This housing closes a wheel gearbox and carries the overhung wheel. Datum: the motor's face on its axis, z outward.

- Base: 28 mm flange with its seat at z = 3; 25.2 mm spigot up to z = 4; M2 threads at (0, ±10.6), for screws 20 mm long with 3.8 x 2 mm heads.
- Two 2 mm pins at (6.06, ±3.5), ending at z = 22. Parts on them need a stop at z = 16.4.
- Gears of 10.08 mm turn about the pins up to z = 11.9, and about the axis from 12.7 to 15.7.
- Two bushes, 6.03 mm outside, 4 mm long, with 8 x 0.6 mm flanges seated at z = 17.2 and 29.5, facing outward from each other.
- Bracket: flat at z = 22.5, with a 9.6 mm hole and M2.5 screws at (±11, 0). Its foot passes 14.3 mm from the axis.
- Wheel load 49 N at z = 41: 116 N on the outer bush, 67 N on the inner.
- 3,000 a year.

Inside bosses, a long nose and 3,000 a year point to die casting, in zinc. The room tapers by 1.4 degrees from 25.4 mm at the mouth, with walls of 1.3 to 1.5 mm and a 2 mm floor.

The nose is 9 mm across and 7 mm long and puts the bushes' middles 9.5 mm apart. At its root 116 N x 5.6 mm = 650 N mm on 57 mm³, or 11 MPa. The 6.00 mm bush seat is reamed, and all holes are made in one jig, since shaft and pins must stay parallel.

The pin bosses end at z = 16.4 as the stop. Their 2.05 mm holes slip over the pins and have lead-ins, so the pins guide the case on. Columns around the M2 screws stand on the base. The screw heads sink 2.2 mm, 0.2 mm below the face, so the bracket lies flat. The M2.5 threads are 6.1 mm deep.

CAD program (build123d, mm):

```python
"""Gearbox case."""

import math
from build123d import *

SIDES = (1, -1)
M2_HOLE = 2.4
GEARBOX_D, GEARBOX_FRONT_D, GEARBOX_L, GEARBOX_EDGE = 28, 27.6, 22.5, 0.8
MODULE = 0.4
PINION_TEETH = 11
WHEEL_TEETH = 24
CENTRES = MODULE * (PINION_TEETH + WHEEL_TEETH) / 2
PIN_ANGLE = 30
PINS = [(CENTRES * math.cos(math.radians(PIN_ANGLE)), s * CENTRES * math.sin(math.radians(PIN_ANGLE))) for s in SIDES]
PIN_SLIP_D = 2.05
BASE_FLANGE = 3
BASE_T = 4
ROOM_D, ROOM_DRAFT, CASE_FLOOR, BOSS_Z, BOSS_DRAFT, ROOM_FILLET = 25.4, 1.4, 2, 16.4, 2.6, 0.4
PILOT_D, PILOT_L, BOSS_D, COLUMN_D, ROOT_FILLET = 9, 7, 4.4, 4, 0.3
CASE_SCREW_R = 10.6
CASE_SINK_D = 4.2
CASE_SINK = 2.2
MOUNT_R = 11
CASE_SCREWS = [(0, s * CASE_SCREW_R) for s in SIDES]
MOUNT_SCREWS = [(s * MOUNT_R, 0) for s in SIDES]
LEAD_IN = 0.3
BUSH_D = 6
BUSH_FLANGE_D = 8
BUSH_STOCK = 0.3
COLLAR_L = 0.8
BUSH_Z, NOSE_Z = BOSS_Z + COLLAR_L, GEARBOX_L + PILOT_L  # the bushes' middles lie 9.5 apart, and the wheel's 12.9 beyond the outer one
LOW = (Align.CENTER, Align.CENTER, Align.MIN)
HIGH = (Align.CENTER, Align.CENTER, Align.MAX)


def tan(degrees):
    return math.tan(math.radians(degrees))


def polar(radius, degrees):
    return radius * math.cos(math.radians(degrees)), radius * math.sin(math.radians(degrees))


def turned(*points):
    """The half section (radius, z) of a round piece."""
    with BuildSketch(Plane.XZ) as section:
        Polygon(*points, align=None)
    return section.sketch


def gear_room():
    """The hollow of the case: a cone, less the bosses for bushes, pins and screws."""
    floor = GEARBOX_L - CASE_FLOOR
    with BuildPart() as room:
        with BuildSketch(Plane.XY.offset(BASE_FLANGE)):
            Circle(ROOM_D / 2)
        extrude(amount=floor - BASE_FLANGE, taper=ROOM_DRAFT)
        bosses = [(0, CENTRES, s * PIN_ANGLE, BOSS_D, BOSS_Z, BOSS_DRAFT) for s in SIDES]
        bosses += [(MOUNT_R, GEARBOX_D / 2, turn, BOSS_D, BOSS_Z, BOSS_DRAFT) for turn in (0, 180)]
        bosses += [(CASE_SCREW_R, GEARBOX_D / 2, turn, COLUMN_D, BASE_T, ROOM_DRAFT) for turn in (90, 270)]
        for start, end, turn, width, z, draft in bosses:
            for level, grown in ((z, 0), (floor, (floor - z) * tan(draft))):
                with BuildSketch(Plane.XY.offset(level)):
                    with Locations(polar((start + end) / 2, turn)):
                        SlotCenterToCenter(end - start, width + 2 * grown, rotation=turn)
            loft(ruled=True, mode=Mode.SUBTRACT)
        with Locations((0, 0, BUSH_Z)):
            Cone(PILOT_D / 2, PILOT_D / 2 + (floor - BUSH_Z) * tan(BOSS_DRAFT), floor - BUSH_Z, align=LOW, mode=Mode.SUBTRACT)
        columns = [e for e in room.edges() if e.bounding_box().size.Z > floor - BOSS_Z + 1 and abs(e.center().Y) > CASE_SCREW_R + 1]
        fillet([*columns, *room.faces().sort_by(Axis.Z)[-1].edges()], ROOM_FILLET)
        with Locations((0, 0, BUSH_Z)):
            Cone(BUSH_FLANGE_D / 2 + 0.4, BUSH_FLANGE_D / 2 + 0.2, 2 * COLLAR_L, align=HIGH)  # for the inner bush's flange
    return room.part


def bush_core():
    """The bush seat as cast, with its inner lead-in, and stock for the drill and the reamer."""
    cored, start = BUSH_D / 2 - BUSH_STOCK, BUSH_Z + BUSH_STOCK + LEAD_IN
    with BuildPart() as core:
        revolve(turned((0, BUSH_Z), (BUSH_D / 2 + LEAD_IN, BUSH_Z), (cored, start), (cored - (NOSE_Z - start) * tan(1.7), NOSE_Z), (0, NOSE_Z)), Axis.Z)
    return core.part


def gearbox_case_casting():
    with BuildPart() as case:
        revolve(turned((0, BASE_FLANGE), (GEARBOX_D / 2, BASE_FLANGE), (GEARBOX_FRONT_D / 2, GEARBOX_L), (PILOT_D / 2, GEARBOX_L),
                       (PILOT_D / 2 - 0.15, NOSE_Z - LEAD_IN), (PILOT_D / 2 - 0.15 - LEAD_IN, NOSE_Z), (0, NOSE_Z)), Axis.Z)
        root, edge = case.edges().filter_by_position(Axis.Z, GEARBOX_L - 0.1, GEARBOX_L + 0.1).filter_by(GeomType.CIRCLE).sort_by(SortBy.RADIUS)
        fillet(edge, GEARBOX_EDGE)
        fillet(root, ROOT_FILLET)
        with Locations(*[(x, y, GEARBOX_L) for x, y in CASE_SCREWS]):
            Cone(CASE_SINK_D / 2, CASE_SINK_D / 2 + 0.15, CASE_SINK, align=HIGH, mode=Mode.SUBTRACT)
        fillet(case.edges(Select.LAST).group_by(Axis.Z)[0], ROOT_FILLET)
        add(gear_room(), mode=Mode.SUBTRACT)
        add(bush_core(), mode=Mode.SUBTRACT)
    return case.part


with BuildPart() as case:
    add(gearbox_case_casting())
    with Locations((0, 0, NOSE_Z)):
        CounterSinkHole(BUSH_D / 2, BUSH_D / 2 + LEAD_IN, counter_sink_angle=90)
    with Locations(*CASE_SCREWS):
        Hole(M2_HOLE / 2)
    with Locations(*[(x, y, GEARBOX_L) for x, y in MOUNT_SCREWS]):
        Hole(2.5 / 2, GEARBOX_L - BOSS_Z)  # M2.5
    with Locations(*[Location((x, y, BOSS_Z), (180, 0, 0)) for x, y in PINS]):
        CounterSinkHole(PIN_SLIP_D / 2, PIN_SLIP_D / 2 + LEAD_IN, counter_sink_angle=90)  # the bracket covers their outer ends

result = case.part
```
